- Joins the front and rear body shells of a robot along the lower part of each side seam, from inside. The front shell stays on; the rear one must come off for service.
- Shells: painted ABS, 3 mm thick, 1 mm apart at the seam, each leaning inward from it by 2.6°.
- Half width of the body over the shells at the seam, by height above the floor: 281 mm at 250, 277 at 290, 266 at 366, 257 at 465.
- A steel deck ends at 232 mm. From about 493 mm up, a side panel covers the seam.
- Outside, nothing may stand proud of the skin.
- Load: a visitor's 80 N pull at the seam.
- 600 a year, for left and right together.

The strip has to follow a curved, leaning inner face closely, or the seam will step. Flat stock can't do that, so I mould it in ABS, which also bonds well to the ABS shell.

It runs from 234 mm, just above the deck, to 500 mm, where the side panel takes over. It reaches 16 mm to each side of the seam. The front half is glued on, some 4000 mm², so 80 N is no strain. The rear half takes two countersunk M3 screws, at 290 and 450 mm, in inserts 9 mm from the seam. Countersunk heads keep the skin smooth.

Thickness comes from the insert: 3 mm long in about 3.4 mm of plastic. The strip is 4.1 mm thick at the seam and tapers to under 3 mm at its edges, because its outer face follows the leaning shells and its inner face has the mould's draft.

Both halves are mirror images, and both have the insert holes. One moulding therefore serves left and right.

The model, in CadQuery:

```python
"""Flank strip."""

import math
import cadquery as cq

WALL = 3
FORM_DRAFT, BOSS_DRAFT = math.tan(math.radians(2.6)), math.tan(math.radians(0.6))
BOND = 0.1
TORSO = [(200, 276, 247, 2.08), (250, 281, 252, 2.08), (290, 277, 247, 2.15), (366, 266, 236, 2.3), (465, 257, 226, 2.5),
         (700, 243, 205, 2.85), (880, 232, 188, 3), (1030, 217, 170, 3), (1125, 203, 155, 2.9), (1172, 185, 142, 2.7),
         (1217, 157, 121, 2.45), (1253, 119, 95, 2.25), (1276, 85, 73, 2.1), (1288, 53, 51, 2.05), (1295, 20, 20, 2)]
STRIP_HALF, STRIP_T, STRIP_SCREW = 16, 4.2, 9  # strips lap the seam from inside, bonded to the front shell and screwed to the rear one
STRIPS = [(234, 290, 450, 500), (640, 670, 850, 880), (1112, 1150, 1255, 1289)]  # heights of each one's ends and screws: on the flank, behind the side panel, over the shoulder
STRIP_INSERT = (3, 4, 3)


def holes(d, plane, depth=12):
    """A hole's tool that reaches depth to both sides of the plane."""
    return cq.Workplane(plane).circle(d / 2).extrude(depth, both=True)


def smooth(rows, steps):
    """A curve through the rows that never overshoots them, as a function of 0 to 1."""
    rates = [[(v - u) / h for u, v in zip(a, b)] for a, b, h in zip(rows, rows[1:], steps)]
    slopes = [rates[0], *([2 * p * q / (p + q) if p * q > 0 else 0 for p, q in zip(a, b)] for a, b in zip(rates, rates[1:])), rates[-1]]

    def row(part):
        s, k = part * sum(steps), 0
        while k < len(steps) - 1 and s > steps[k]:
            s, k = s - steps[k], k + 1
        t, h = s / steps[k], steps[k]
        return [(1 + 2 * t) * (1 - t) ** 2 * a + t * (1 - t) ** 2 * h * p + t * t * (3 - 2 * t) * b + t * t * (t - 1) * h * q
                for a, b, p, q in zip(rows[k], rows[k + 1], slopes[k], slopes[k + 1])]
    return row


def squircle(size, full, turn):
    """A point of an outline between ellipse (full 2) and rectangle."""
    c, s = math.cos(turn), math.sin(turn)
    r = (abs(c) ** full + abs(s) ** full) ** (-1 / full)
    return size[0] * r * c, size[1] * r * s


torso_row = smooth(TORSO, [math.dist(a[:2], b[:2]) for a, b in zip(TORSO, TORSO[1:])])


def torso_point(part, turn):
    """A point of the body's skin. The shells lean in from the seam by their draft."""
    z, a, b, full = torso_row(part)
    x, y = squircle((a, b), full, turn)
    return cq.Vector(x * (1 + FORM_DRAFT * y / a), y, z)


def torso_part(z):
    return next(k for k in range(9000) if torso_row(k / 9000)[0] > z) / 9000


def beside_seam(z, ahead=0):
    """A place on the body's skin, so far ahead of the seam: X up along it, Z outward."""
    part, step = torso_part(z), 1e-3
    turn = math.acos(ahead / torso_row(part)[2]) - math.pi / 2
    up, way = torso_point(part + step, turn) - torso_point(part - step, turn), torso_point(part, turn + step) - torso_point(part, turn - step)
    return cq.Plane(torso_point(part, turn), up, way.cross(up))


def torso(depth):
    """The half of the body that faces forward, so deep under its skin; it runs on past the seam."""
    sections, rows, spans, step = [], 48, 20, 1e-3
    for i in range(rows + 1):
        points, ways = [], []
        for j in range(spans + 1):
            part, turn = i / rows, math.radians(-180 + 180 * j / spans)
            up = torso_point(part + step, turn) - torso_point(part - step, turn)
            way = (torso_point(part, turn + step) - torso_point(part, turn - step)).normalized()
            out = way.cross(up).normalized()
            points.append(torso_point(part, turn) - out * depth + up * (out.z * depth / up.z if i in (0, rows) else 0))
            ways.append(way)
        pace = (points[1] - points[0]).Length
        skirt = [points[-1], points[-1] + ways[-1] * 7, points[0] - ways[0] * 7, points[0]]
        sections.append(cq.Wire.assembleEdges([
            cq.Edge.makeSpline(points, tangents=[ways[0] * pace, ways[-1] * pace], parameters=list(range(spans + 1)), scale=False),
            *(cq.Edge.makeLine(a, b) for a, b in zip(skirt, skirt[1:]))]))
    return cq.Solid.makeLoft(sections)


def seam_point(z, depth, ahead=0):
    """A point so deep under the seam, moved straight ahead."""
    place = beside_seam(z)
    point = place.origin - place.zDir * depth
    return cq.Vector(point.x, -ahead, point.z)


def strip_half(low, high):
    """Half of a strip as it is moulded: it follows the front shell's inner face, and has draft from the seam."""
    def blade(ahead):
        start, lean = low - STRIP_T, 2 * BOSS_DRAFT * ahead
        stations = [start + (high - start - lean) * math.sin(math.pi * k / 24) for k in range(13)]
        inner, outer = ([seam_point(z, depth, ahead) for z in stations] for depth in (WALL + STRIP_T - lean, -2 * WALL))
        return cq.Wire.assembleEdges([cq.Edge.makeSpline(inner), cq.Edge.makeLine(inner[-1], outer[-1]),
                                      cq.Edge.makeSpline(outer[::-1]), cq.Edge.makeLine(outer[0], inner[0])])

    above = cq.Workplane(cq.Plane((0, 0, low), (1, 0, 0), (0, 2 * BOSS_DRAFT, 1))).rect(1000, 100).extrude(500)
    return (
        cq.Workplane(obj=cq.Solid.makeLoft([blade(0), blade(STRIP_HALF)], True))
        .intersect(above)
        .intersect(cq.Workplane(obj=torso(WALL + BOND)))
    )


def seam_strip(*heights):
    """Its halves are alike, so that it serves either side."""
    strip = strip_half(heights[0], heights[-1])
    for z in heights[1:-1]:
        strip = strip.cut(holes(STRIP_INSERT[1], beside_seam(z, STRIP_SCREW)))
    return strip.mirror("XZ", union=True)


result = seam_strip(*STRIPS[0])
```
